A vacuum lifter for glass hangs from a crane hook by a curved arm of 20 mm plate. The arm stops short of the hook, and a pair of identical pieces, one on each face of the arm, carries the last stretch. Design that piece.

Datum is the lifter's turning axis, x toward the glass from the front of the lifter's back plate, z up. The hook bears on an 18 mm sleeve, 20 mm long, on an M12 screw at (−15, 390). The hook is 18 mm thick and its bow reaches 37 mm out from a centre 8 mm above the screw. The arm's end edge runs from (−67, 345) to (−73, 382). From there its upper edge falls back to (−182, 316) and its lower edge to (−142, 250).

The lifter's frame turns below the piece, and its 25 mm rail sweeps out to z = 353 at x = −14.5. With the pane tilted flat, a link 30 mm wide, 1 mm off each face of the arm, lies forward from (−170, 284) to (165, 274).

Lifter and pane together are 350 kg, hanging straight down, shared by the two pieces. As the pane is tilted from upright to flat, the arm turns about 70° in the hook under this load. Outdoor use. 120 a year.

With one piece on each face of the arm, the gap between them is the arm's own 20 mm, so the 18 mm hook gets 1 mm each side with no machining. Each is a flat 8 mm S355 plate, laser-cut and welded on.

It reaches back over the arm to x = −129 and stays inside the arm's edges all round, so a fillet weld can run along its whole outline there. Forward it ends in a rounded head about the screw. Its underside clears the turning rail by 12 mm and the link by about 14 mm.

The weakest place is just off the arm's end. The 3.43 kN acts at most about 61 mm away, when the arm has turned part of the way in the hook. That is 209 N·m, on two plates about 26 mm deep: 116 MPa, in a steel that yields at 355.

The hole is 12.5 mm for the M12 screw. It is drilled through both pieces in line after welding, because welding would move two finished holes apart.

The part in build123d (millimetres):

```python
"""Bail ear. x and z are the lifter's; y = 0 is the piece's own mid-plane, which in place lies 14 mm to either side of the arm's."""

import math
from build123d import *

SIDE = Plane.XZ
EAR_T = 8
BAIL_EYE = (-15, 390)


def corner(before, at, after, r):
    """Where an arc of radius r leaves, halves and rejoins the corner at, and its centre."""
    a, b = (before - at).normalized(), (after - at).normalized()
    half = math.radians(a.get_angle(b)) / 2
    inward = (a + b).normalized()
    centre = at + inward * (r / math.sin(half))
    return at + a * (r / math.tan(half)), centre - inward * r, at + b * (r / math.tan(half)), centre


def outline(points):
    """A face through (x, y) corners; a third number rounds that corner."""
    spots = [Vector(*p[:2]) for p in points]
    runs = [corner(spots[k - 1], spots[k], spots[(k + 1) % len(spots)], p[2])[:3] if p[2:] else (spots[k],) for k, p in enumerate(points)]
    edges = []
    for run, following in zip(runs, runs[1:] + runs[:1]):
        if len(run) == 3:
            edges.append(Edge.make_three_point_arc(*run))
        if (following[0] - run[-1]).length > 1e-6:
            edges.append(Edge.make_line(run[-1], following[0]))
    face = Face(Wire(edges))
    return face if face.normal_at().Z > 0 else -face


def holes(d, points):
    with Locations(*points):
        Circle(d / 2, mode=Mode.SUBTRACT)


x, z = BAIL_EYE
with BuildPart() as part:
    with BuildSketch(SIDE):
        add(outline([(x - 96, z - 82, 6), (x - 40, z - 30, 20), (x + 16, z - 22, 18), (x + 22, z + 14, 18), (x - 8, z + 22, 24), (x - 116, z - 52, 6)]))
        holes(12.5, [BAIL_EYE])
    extrude(amount=EAR_T / 2, both=True)

result = part.part
```
